The right hind knee of a toy cat folds 45° against a spring. This is the block the shank hinges on. Datum: knee axis; X forward, Y up the thigh, Z outward from the thigh's inner face.

The thigh's lower edge is at Y 6.8. Inside it, screws at (±6.4, 14.1) clamp you between Z 3.5 and 5.1. Its tongue covers you at Z 20.2 and holds the outer end of a 3 x 20 pin, which starts at Z 4.5.

The shank's lug is 9 mm wide at the pin and spans Z 7.5 to 20, in two halves that meet at Z 12.5. Away from the pin it widens to the rear by 12.8°. Its front edge points 35.5° below forward when standing, 80.5° when folded; you stop it at both. The shank's socket has a 10.1 mm radius. A spring of 1.1 mm wire has its inner leg at Z 10.75 and bears on a foot of yours, 3 mm wide, whose round end is centred 8 mm from the axis, 122° up from forward, wound by 33°.

A 50 N push at the wheel puts 2.3 N m on the standing stop. 100,000 a year.

Winding a spring by hand on a line making 100,000 toys would be slow, so the block does it. As the shank is pushed on along the pin, the spring's leg meets a ramp near the open outer side, slides down it and is turned through its 33°. It then rests against an upright foot that can't push it back out.

The ramp needs an open side, so the block is an ABS cup with its floor toward the body, moulded along Z. The pin presses into a blind 2.96 mm bore in that floor.

The lug swings in a slot whose ends are the stops. Up to Z 12.2, where the inner half of the lug lands, the block is solid behind them: the lug's edge passes 4.5 mm beside the pin's axis, so a force square to it, about 7 mm from the pin, has a lever of √(7² − 4.5²) = 5.4 mm. 2.3 N m is then 430 N, too much for a thin wall. The floor is 3.8 mm thick, to hold the pin; elsewhere walls are about 1.6 mm. The barrel's radius of 9.4 mm clears the shank's socket, and a flat tab reaches up into the thigh for the two screws. Step, panel and small ribs outside are styling.

The model, in build123d:

```python
"""Right hind knee block. It is drawn as the left one, with X to the rear, and mirrored in the last line."""

import math
from build123d import *

DRAFT, BOSS_DRAFT = 1, 0.7  # degrees
THIN = 1.6  # legs and small housings
CLEAR_D = 2.8
LEAD_IN = 0.3  # chamfer of seats and bores
THIGH_HEM = 20.7
FORE, HIND = 30.5, 27.5  # axis to knee
POSE = {FORE: (-13, 5), HIND: (16, -27)}  # thigh angle, and the shank's angle to the thigh
THIGH_SCREWS = [(-6.4, -13.4), (6.4, -13.4)]
BLOCK_Z, BLOCK_TOP, BLOCK_R, BLOCK_W = 3.5, 20.2, 9.7, 11
KNEE_RIBS, KNEE_RIB_L, KNEE_PANEL_L, KNEE_SEAM = (0.6, 3), 6.4, 5, 0.15  # on the block's front and back, about its seam
KNEE_FOLD = 45
KNEE_PIN = (3, 20)
LUG_W = 9
LUG_T = 2.6
LUG_DEEP = {1: 7.5, -1: 5}
POST_AT = 8
POST_R = 1.5
LUG_FLARE = 6.4
BUTTRESS_Y = 3.5
KNEE_WIRE = 1.1
KNEE_PRELOAD = 33
SHANK_Z = 12.5


def toward(length, angle, start=(0, 0)):
    return start[0] + length * math.cos(math.radians(angle)), start[1] + length * math.sin(math.radians(angle))


def tan(angle):
    return math.tan(math.radians(angle))


BLOCK_FLOOR = SHANK_Z - LUG_DEEP[-1] - 0.2
LUG_ANGLE = -KNEE_FOLD / 2 - POSE[FORE][1]
SPRING_Z = LUG_T - LUG_DEEP[-1] + KNEE_WIRE / 2 + 0.1  # the knee spring's inner leg, from the shank's parting


def peg(at, tip, root, r, draft=DRAFT):
    """A round boss or core pin along Z: radius r at its tip, wider toward its root."""
    plane, long = Plane((*at[:2], tip), z_dir=(0, 0, root - tip)), abs(root - tip)
    return Solid.make_cone(r, r + long * tan(draft), long, plane) if draft else Solid.make_cylinder(r, long, plane)


def pin(at, z0, z1, d):
    return peg(at, z0, z1, d / 2, 0)


def bore(at, mouth, end, d, through=False):
    """A seat for a pin, with a lead-in at its mouth, and at its end too if it goes through."""
    long, r = abs(end - mouth), d / 2
    far = [(r, long - LEAD_IN), (r + LEAD_IN, long), (r + LEAD_IN, long + 0.1), (0, long + 0.1)] if through else [(r, long), (0, long)]
    return Plane((*at[:2], mouth), z_dir=(0, 0, end - mouth)) * turned((0, -0.1), (r + LEAD_IN, -0.1), (r + LEAD_IN, 0), (r, LEAD_IN), *far)


def turned(*profile):
    """A solid of revolution about Z, from its (r, z) corners."""
    return Solid.revolve(Face(Wire.make_polygon([(r, 0, z) for r, z in profile])), 360, Axis.Z)


def outline(corners, grow=0, z=0):
    """A closed line drawn anticlockwise round circles (x, y, r); a negative r is a hollow corner."""
    corners, lines = [(Vector(x, y, z), r + grow) for x, y, r in corners], []
    for (a, ra), (b, rb) in zip(corners, corners[1:] + corners[:1]):
        way = math.atan2((b - a).Y, (b - a).X) - math.acos((ra - rb) / (b - a).length)
        out = Vector(math.cos(way), math.sin(way))
        lines.append((a + out * ra, b + out * rb))
    edges = []
    for (p, q), (r, _) in zip(lines, lines[1:] + lines[:1]):
        edges += [Edge.make_line(p, q), Edge.make_tangent_arc(q, (q - p).normalized(), r)]
    return Wire(edges)


def pad(corners, tip, root, grow=0, draft=DRAFT):
    """A drafted prism along Z: the outline at its tip, wider toward its root."""
    if not draft:
        return Solid.extrude(Face(outline(corners, grow, tip)), (0, 0, root - tip))
    return Solid.make_loft([outline(corners, grow, tip), outline(corners, grow + abs(root - tip) * tan(draft), root)], True)


def oblong(x0, x1, y0, y1, r=1):
    return [(x0 + r, y0 + r, r), (x1 - r, y0 + r, r), (x1 - r, y1 - r, r), (x0 + r, y1 - r, r)]


def centred(width, length, r=1, at=(0, 0)):
    return oblong(at[0] - width / 2, at[0] + width / 2, at[1] - length / 2, at[1] + length / 2, r)


def spring_post(length, turn=0):
    """The centre of the foot's round end, on which the knee spring bears, from the left knee."""
    return toward(POST_AT, 90 + POSE[length][1] - POSE[FORE][1] + turn)


def block_line(length):
    top = length - THIGH_HEM + 5
    return [(0, 0, BLOCK_R - 0.3), (BLOCK_W - 2.3, top, 2), (2.3 - BLOCK_W, top, 2)]


def lug_end(reach, angle):
    """A circle in the flared lug, whose front edge is parallel to angle."""
    return *toward(reach, angle + LUG_FLARE), LUG_W / 2 + reach * math.sin(math.radians(LUG_FLARE))


def knee_slot(length):
    """Where the shank's lug swings; its ends are the knee's stops."""
    stand = LUG_ANGLE + POSE[length][1] - 90
    return pad([(0, 0, LUG_W / 2), *(lug_end(14, stand + a) for a in (0, KNEE_FOLD))], BLOCK_FLOOR, BLOCK_TOP + 1, 0, BOSS_DRAFT)


def past_hem(length):
    """What lies above the thigh's lower edge, seen from the knee."""
    hem = length - THIGH_HEM - 0.1
    return Solid.extrude(Face(Wire.make_polygon([(-30, hem, 0), (-30, hem - 30 * tan(2 * DRAFT), 30), (-30, 40, 30), (-30, 40, 0)])), (60, 0, 0))


def about_seam(corners, below, over):
    """A feature of the knee block, drafted both ways from its seam, where the outer side stands a little proud."""
    return [pad(corners, SHANK_Z, end, grow, -DRAFT) for end, grow in ((below, 0), (over, KNEE_SEAM))]


def knee_hollow(length, wall=THIN):
    return pad(block_line(length), BLOCK_FLOOR + wall - THIN, BLOCK_TOP + 1, -wall - 0.2)


def spring_ramp(length):
    """The spring's inner leg slides down its slope as the shank goes on, and is so wound to its preload; it then bears on the upright foot."""
    land, free = SHANK_Z + SPRING_Z + KNEE_WIRE, KNEE_PRELOAD + 2
    foot = [(*spring_post(length, turn), POST_R - 0.02) for turn in (0, free + 3)]
    top = [(*spring_post(length, turn), POST_R - 0.2) for turn in (free, free + 3)]
    return [pad(foot, land, BLOCK_Z + THIN / 2, 0, BOSS_DRAFT), Solid.make_loft([outline(foot, 0, land), outline(top, 0, BLOCK_TOP - 0.7)], True)]


def knee_block(length):
    hem = length - THIGH_HEM
    (x0, y), (x1, _) = [(x, y + length) for x, y in THIGH_SCREWS]
    buttress = pad(oblong(-20, 20, -20, BUTTRESS_Y), SHANK_Z - 0.3, 0)
    with BuildPart() as knee:
        add(about_seam(block_line(length), BLOCK_Z, BLOCK_TOP))
        add(about_seam(oblong(-BLOCK_W + 0.3, BLOCK_W - 0.3, 4.6, hem + 3, 0.5), BLOCK_Z, BLOCK_TOP))  # step
        add(about_seam(oblong(-BLOCK_W - 0.2, BLOCK_W + 0.2, 4.3, hem - 1, 0.3), SHANK_Z - KNEE_PANEL_L / 2, SHANK_Z + KNEE_PANEL_L / 2))  # panel
        add([half for rib in KNEE_RIBS for half in about_seam(centred(2 * BLOCK_R + 1.7, 1.6, 0.7, (0, rib)), SHANK_Z - KNEE_RIB_L / 2, SHANK_Z + KNEE_RIB_L / 2)])
        add([knee_hollow(length).cut(buttress), past_hem(length), knee_slot(length)], mode=Mode.SUBTRACT)
        add(pad([(x1, y, 3.6), (x0, y, 3.6), (1.8 - BLOCK_W, hem - 1.5, 0.5), (BLOCK_W - 1.8, hem - 1.5, 0.5)], BLOCK_Z, BLOCK_Z + THIN, 0, 0))  # tab in the thigh
        add(spring_ramp(length))
        add([bore((0, 0), BLOCK_FLOOR, BLOCK_Z + 1, KNEE_PIN[0] - 0.04), *(pin((x, y), 0, 10, CLEAR_D) for x in (x0, x1))], mode=Mode.SUBTRACT)
    return knee.part


piece = knee_block(HIND)

result = piece.mirror(Plane.YZ)
```
